The vertical axis of a pipetting arm finds its home by an optical switch on top of its column. We need the vane that breaks the beam. Heights are from the arm's underside. The beam is at 253.5. The moving holder has its underside at 129.5 when it carries a tip at safe height, and at 158 at the top of its travel. The switch must be covered over that whole range and open below it, so the axis can home with a tip still on. The holder offers a flat face with M2.5 threads 32 and 48 above its underside. That face is 2.5 mm from one side of the switch's slot, which is 6 wide and 6 deep, its floor 4 mm to one side of the threads' line. The vane carries no load but gets brushed when people clean. 100 a year.

The length follows from where the beam must break. At carrying height the beam is 253.5 - 129.5 = 124 above the holder's underside, so the vane's top edge is there. At the top of travel the holder is 28.5 higher and the beam meets the vane 95.5 up, still well above its lower end at 28. The switch therefore stays covered all the way.

It is a flat strip, 96 x 7, laser-cut from 1 mm stainless 301, half hard. That is opaque, springs back from a cloth and needs no coating. 76 mm stand free above the upper screw; at a yield point of 760 MPa the top takes 760 x 7 / 6 / 76 = 12 N, and gives 15 mm, before it stays bent. Soft 304 would stay bent from 3 N. Lying on the holder's face it runs in the middle of the slot, 2.5 clear each side. At 7 wide, and standing upright, it reaches 5.5 into the slot and stays 0.5 off its floor.

Two 2.9 mm holes, 16 apart, keep the long strip from swinging; a single screw would not. Until the screws are tight, their 0.4 of play lets the top lean 0.2 + 76 x 0.4 / 16 = 2.1 to either side, and so touch the slot's floor. So bring the holder to carrying height, set the vane's top 0.5 off that floor, and only then tighten them. Corners are rounded by 1 and the edges tumbled, for the fingers that clean round it.

The part in CadQuery (millimetres):

```python
"""Z flag; z from the holder's underside, x from the line of its threads, y from its flat face."""

import cadquery as cq

CLEAR = {2: 2.4, 2.5: 2.9, 3: 3.4, 4: 4.5}
SWITCH_T = 5
FLAG_W = 7
FLAG_T = 1
ARM_Z = 318
COLUMN_Z = (32.5, 248)
CAP_T = 3
CAP_TOP = COLUMN_Z[1] + CAP_T
Z_FLAG_SCREWS = (32, 48)
NEEDLE_Z = (-132, 52)
DECK_Z = 277
RACK_H = 23
TIP_HEAD = 9
TIP_BED = 5
TIP_SPARE = 1.5

CARRY_Z = DECK_Z + RACK_H + TIP_HEAD + TIP_SPARE + TIP_BED  # the needle's point, above the bench, as it carries a tip TIP_SPARE clear of those that stand in the rack
Z_FLAG_TOP = CAP_TOP + SWITCH_T / 2 + ARM_Z + NEEDLE_Z[0] - CARRY_Z  # it breaks the beam from there upward, so Z homes with a tip on

flag_bottom = Z_FLAG_SCREWS[0] - 4

flag = (
    cq.Workplane("XY", origin=(0, 0, flag_bottom))
    .box(FLAG_W, FLAG_T, Z_FLAG_TOP - flag_bottom, centered=(True, False, False))
    .edges("|Y")
    .fillet(1)
    .faces("<Y")
    .workplane(origin=(0, 0, 0))
    .pushPoints([(0, z) for z in Z_FLAG_SCREWS])
    .hole(CLEAR[2.5])
)

result = flag
```
